This cover closes the front of a three-pole circuit breaker around its handle. 100,000 a year. Heights are from the deck it sits on; x runs from the case's middle toward the supply end, y across.

- Deck: 75 mm wide. Access holes, 13.6 mm across, at x = ±56.5 must stay open.
- Fixing: four deck posts, 7.5 high, at (±31, ±27), for 2.9 mm tapping screws with heads 5.5 across and 2.4 high. Heads must not stand proud.
- Handle: pivot at x = -1.7, 32.5 below the deck. The grip, 13 wide and 6 thick, swings 20.5° each way; the cover stops it at the load end. The handle only sits on a steel yoke that turns about this pivot; the cover must keep it there, by way of the shutter between them.
- A curved shutter, outer radius 43.7 about that pivot and up to 31 wide, needs guiding.
- Test button: 4.4 mm, at (-20.8, 27), ending at 11.8. Its 7 mm flange is sprung upward and must stop at 10.
- Height limit 15 mm. Insulating and flame-retardant.

The button's flange must stop at 10 mm, so a 2 mm wall puts the face at 12. I mould the cover in flame-retardant polycarbonate, 84 x 74 mm, with draft and rounded edges.

The shutter runs in a drum-shaped hollow of 43.9 mm radius, 0.2 mm clear. The hollow's crown reaches 11.4 mm and would leave only 0.6 mm of face, so a pad raised 0.7 mm covers that area and leaves 1.3. Under the face, ribs round the slot's two ends are cut to the same radius and guide the shutter. Hollow and ribs also keep the handle on its yoke: the shutter is 1.5 mm thick and the handle's skirt beneath it has a radius of 42, so the handle can lift only 43.9 - 1.5 - 42 = 0.4 mm, and it sits 3.5 mm deep on the yoke.

The handle slot is 14 mm wide. Its load end follows the grip's flank at 20.5°, so the two meet face to face as the stop.

Each screw head sits in a recess with its seat at 9 mm, so it ends at 11.4, below the face. A boss around it reaches down to the deck post and leaves 1.5 mm of plastic under the head.

CAD program (build123d, mm):

```python
"""Front cover. z counts from the breaker's back, so the deck lies at z = 56."""

from build123d import *

def turned(point, angle):
    return Vector(point).rotate(Axis.Z, angle)


def corner(point, radius=0):
    return point.X, point.Y, radius


DEPTH = 80.3
DECK = 56
FACE = 68
FRONT_L, FRONT_W, FRONT_R, FRONT_EDGE = 84, 74, 6, 1.5
PLINTH_X, PLINTH_W, PLINTH = (-23.6, 25), 44, 0.7
GRIP_ROOT, GRIP_TIP, TILT = 6.1, 5.5, 2
GRIP_W = 13
DRAFT = 0.5
WALL = 2
ROOT_R = 0.6
PLAY = 0.2
SCREW_HOLE = 3.2
SIDES = (-1, 1)
FRONT_SCREWS, FRONT_SEAT, FRONT_POST = [(i * 31, j * 27) for i in SIDES for j in SIDES], 65, 63.5
YOKE = Vector(-1.7, 23.5)
TO_ON = 22.5
TO_RESET = 18.5
SKIRT_R = 42
SKIRT_T = 1.5
SHUTTER_R = 43.7
WING_W = 31
BUTTON_X = -20.8
BUTTON_Y = 27
BUTTON_D = 4.4
GRIP = [(GRIP_ROOT / 2, SKIRT_R - SKIRT_T), (GRIP_TIP / 2, DEPTH - YOKE.Y)]
WELL_X, WELL_W, WELL_R = (-24.2, 20.8), GRIP_W + 3.8, SHUTTER_R + PLAY


def mirrored(half):
    """Corners (x, y, radius) of one half, closed by their image in the x axis."""
    return half + [(x, -y, r) for x, y, r in reversed(half)]


def oblong(xs, width, radius):
    return mirrored([(xs[0], -width / 2, radius), (xs[1], -width / 2, radius)])


CUT = Mode.SUBTRACT


def rounded(corners):
    with BuildSketch() as sketch:
        Polygon(*[c[:2] for c in corners], align=None)
        for x, y, radius in corners:
            if radius:
                fillet(sketch.vertices().sort_by_distance((x, y))[0], radius)
    return sketch.sketch


def plate(plane, corners, thickness, holes=(), mode=Mode.ADD):
    """Extrudes an outline with its holes (place, diameter) to both sides of a plane."""
    with BuildSketch(plane) as sketch:
        add(rounded(corners))
        for place, diameter in holes:
            with Locations(place):
                Circle(diameter / 2, mode=CUT)
    extrude(sketch.sketch, amount=thickness / 2, both=True, mode=mode)


def tapered(face, places, zs, mode=Mode.ADD, taper=DRAFT, end=0):
    """Extrudes a face at each place; it narrows by the draft from the first height to the second, where it may be rounded."""
    with BuildPart() as prism:
        extrude(face, amount=zs[1] - zs[0])
        if taper:
            draft(prism.faces().filter_by(Plane.XY, reverse=True), Plane.XY if zs[1] > zs[0] else Plane.YX, taper)
        if end:
            fillet(prism.edges().group_by(Axis.Z)[-1 if zs[1] > zs[0] else 0], end)
    with Locations(*[(x, y, zs[0]) for x, y in places]):
        add(prism.part, mode=mode)


def blocks(xs, row, zs, mode=Mode.ADD, radius=0, end=0):
    """Ribs or pockets in a row (places across, width)."""
    tapered(rounded(oblong(sorted(xs), row[1], radius)), [(0, y) for y in row[0]], zs, mode, end=end)


def posts(places, diameter, zs, mode=Mode.ADD, taper=DRAFT):
    """Bosses or holes."""
    with BuildSketch() as disc:
        Circle(diameter / 2)
    tapered(disc.sketch, places, zs, mode, taper)


def centre(width):
    return [0], width


def front_blank(inset):
    with BuildPart() as blank:
        blocks((inset - FRONT_L / 2, FRONT_L / 2 - inset), centre(FRONT_W - 2 * inset), (DECK, FACE - inset))
        fillet(blank.edges().group_by(Axis.Z)[-1].filter_by(Axis.Y), FRONT_R - inset)
        flanks = blank.faces().sort_by(Axis.Y)
        fillet([e for f in (flanks[0], flanks[-1]) for e in f.edges() if e.center().Z > DECK + 1], max(FRONT_EDGE - inset, 0.6))
    return blank.part


with BuildPart() as cover:
    add(front_blank(0))
    add(front_blank(WALL), mode=CUT)
    blocks(PLINTH_X, centre(PLINTH_W), (FACE, FACE + PLINTH), radius=2)
    blocks(WELL_X, centre(WELL_W), (FACE - WALL, 61.5), radius=1)  # a well guides the shutter and keeps the handle on the yoke
    fillet(cover.edges(Select.LAST).group_by(Axis.Z)[-1], ROOT_R)
    with BuildSketch(Plane.XZ):
        with Locations(YOKE):
            Circle(WELL_R)
    extrude(amount=WING_W / 2 + 1, both=True, mode=CUT)
    opening = [corner(YOKE + turned((x + 0.4, z), TILT - TO_ON)) for x, z in GRIP]
    opening += [corner(YOKE + turned((-x, z), TILT + TO_RESET)) for x, z in reversed(GRIP)]
    plate(Plane.XZ, opening, GRIP_W + 1, mode=CUT)
    posts(FRONT_SCREWS, 9.4, (FACE - WALL, FRONT_POST))
    fillet(cover.edges(Select.LAST).group_by(Axis.Z)[-1], ROOT_R)
    posts(FRONT_SCREWS, 6.2, (FACE, FRONT_SEAT), CUT)
    posts(FRONT_SCREWS, SCREW_HOLE, (FRONT_SEAT, FRONT_POST), CUT)
    posts([(BUTTON_X, BUTTON_Y)], BUTTON_D + 0.3, (FACE, FACE - WALL), CUT)

result = cover.part
```
